A gripper head hangs between the two sides of a beam and holds a roller in swinging jaws. Two upright plates carry the jaws; this is the one facing the beam's end. Positions are (across, up) from the roller's axis, in mm.

- Welded under a deck plate at height 922.
- Jaw pivots at (±110, 300), in pressed bushes of 25 diameter. Each pulls 2.4 kN outward and 0.5 kN down.
- A ball screw, 32 in diameter, passes freely at (75, 690).
- A stop buffer with an M12 stud sits at (−75, 810) and can push with 12.4 kN.
- A shelf for the air cylinder, 240 wide, is welded on with its top at 637.
- A fitter must reach the rod's lock nut at (0, 490).
- Room: 440 wide between the beam's sides; nothing below 180.

Four a year.

Everything mounts on one flat plate: S355, 20 mm thick, laser cut, then reamed and tapped. When the head runs onto its stop, 12.4 kN acts 112 mm below the deck. Spread over 224 mm of width there, it bends the plate to about 90 MPa. The thickness also gives each bush 20 mm of grip, about 5 MPa under the 2.5 kN pivot load, and the M12 buffer 20 mm of thread.

The plate is 380 mm wide, so it clears the beam by 30 mm each side. It reaches from the deck down to 240 mm, which leaves 47 mm of steel under the pivot bores. The lower corners are rounded to 50 mm.

A window of 200 × 150 mm, centred at height 490, opens the way to the lock nut. Strips 90 mm wide remain beside it to carry the load up.

The ball screw gets a 51 mm hole, 9.5 mm clear all round. The bores are reamed after welding, in line with those of the opposite plate.

CAD program (build123d, mm):

```python
"""Outer hanger."""

from collections import namedtuple
from build123d import *

Z = Vector(0, 0, 1)
BOTH = (-1, 1)
UP = (Align.CENTER, Align.CENTER, Align.MIN)
Bar = namedtuple("Bar", "w h wall length start end", defaults=(0, 0))  # along x; wall 0 is solid; start and end are mitres
Slab = namedtuple("Slab", "l w t")
Bore = namedtuple("Bore", "kind d at along depth pitch blind", defaults=(None, False))
COARSE = {4: 0.7, 6: 1, 8: 1.25, 10: 1.5, 12: 1.75, 14: 2, 16: 2, 20: 2.5}  # ISO 261


def grid(dx, dy, x=0, y=0):
    return sorted({(x + i * dx / 2, y + j * dy / 2) for i in BOTH for j in BOTH})


def tapped(size, points, top, depth=None, pitch=None):
    return [Bore("tap", size, Vector(*p, top), -Z, depth or top, pitch or COARSE[size]) for p in points]


def reamed(size, points, top, depth=None):
    return [Bore("ream", size, Vector(*p, top), -Z, depth or top) for p in points]


CORNER = 10
FLANGE_T = 20
BLOCK = Slab(112.4, 70, 55)
SEAT_STOCK = 5  # milled, and the last of it ground, off the rail seats of the stress relieved weldment; it leaves a shoulder for the rail
SHIM_T = 2
BUFFER_THREAD = 12
BEAM_TOP = 2450
MAST_SEAT = Bar(50, 20, 0, 1360)  # a flat that carries a guide rail; those under the head's rails have the same section
SEAT_T = MAST_SEAT.h - SEAT_STOCK
TOP_CHORD = Bar(80, 80, 6, 5200)
SCREW_Y = 75
SCREW_Z = 2290
NUT_D = 50
WORK_Z = 1600
SLIDE_Z = BEAM_TOP + SEAT_T + BLOCK.t + SHIM_T - WORK_Z
HEAD_SIDE = Slab(380, 240, FLANGE_T)  # width, height of its lower edge
HEAD_WINDOW = (200, 150, 490)
HEAD_BUFFER = (-75, BEAM_TOP - TOP_CHORD.h / 2 - WORK_Z)
PIVOT = (110, 300)
BUSH_D = 25
JAW_BOSS = 50
OUTER_HANGER_HOLES = reamed(BUSH_D, grid(2 * PIVOT[0], 0, 0, PIVOT[1]), HEAD_SIDE.t) + tapped(BUFFER_THREAD, [HEAD_BUFFER], HEAD_SIDE.t)


def drill(holes):
    for d, depth in sorted({(hole.d, hole.depth) for hole in holes}):
        with Locations(*[Plane(hole.at, z_dir=hole.along) for hole in holes if (hole.d, hole.depth) == (d, depth)]):
            Cylinder(d / 2, depth, align=UP, mode=Mode.SUBTRACT)


with BuildPart() as part:
    with BuildSketch() as outline:
        with Locations((0, HEAD_SIDE.w)):
            Rectangle(HEAD_SIDE.l, SLIDE_Z - HEAD_SIDE.w, align=(Align.CENTER, Align.MIN))
        fillet(outline.vertices().group_by(Axis.Y)[0], JAW_BOSS)
        with Locations((0, HEAD_WINDOW[2])):
            RectangleRounded(*HEAD_WINDOW[:2], 2 * CORNER, mode=Mode.SUBTRACT)
        with Locations((SCREW_Y, SCREW_Z - WORK_Z)):
            Circle(NUT_D / 2 + 0.5, mode=Mode.SUBTRACT)
    extrude(amount=HEAD_SIDE.t)
    drill(OUTER_HANGER_HOLES)

result = part.part
```
